A 14 g lithium pouch cell slides into a bay in a small drone, and a door closes behind it. Something soft must fill the space between door and cell. It should stop the cell rattling, cushion it in a crash and keep a light load on the door's latch.

With the door shut, the gap from the door's seats to the cell is 2.8 mm. There are two seats, each 9 mm wide and 9.2 mm high, centred 7.3 mm either side of the middle. The cell's end is 25 × 8 mm with rounded edges. Its two 1.5 mm leads come out in the middle and must stay free.

The piece stays on the door when the cell is taken out. Two per drone, 200,000 a year.

Foam does all three jobs, and self-adhesive sheet needs no other fastening to stay on the door. A steel-rule die cuts the pads from the sheet at almost no tooling cost.

I take 4 mm foam. In the 2.8 mm gap it is squeezed by 1.2 mm, or 30%. That takes up the scatter in the cell's length and leaves travel for a crash. The pad is 9 mm wide, like its seat, and 7 mm high, so it fits the seat and bears almost wholly on the 8 mm end of the cell. With the pads 7.3 mm off the middle, 5.6 mm remains between them for the leads. The corners are rounded to 1 mm so that they don't start to peel.

CAD program (CadQuery, mm):

```python
"""Battery pad. Self-adhesive foam, drawn at its free thickness: two hold the cell against the bay's end, take it in a crash, and load the latch"""

import cadquery as cq

PAD = (9, 7, 4)
PAD_R = 1

result = (
    cq.Workplane("XY")
    .box(*PAD, centered=(True, True, False))
    .edges("|Z")
    .fillet(PAD_R)
)
```
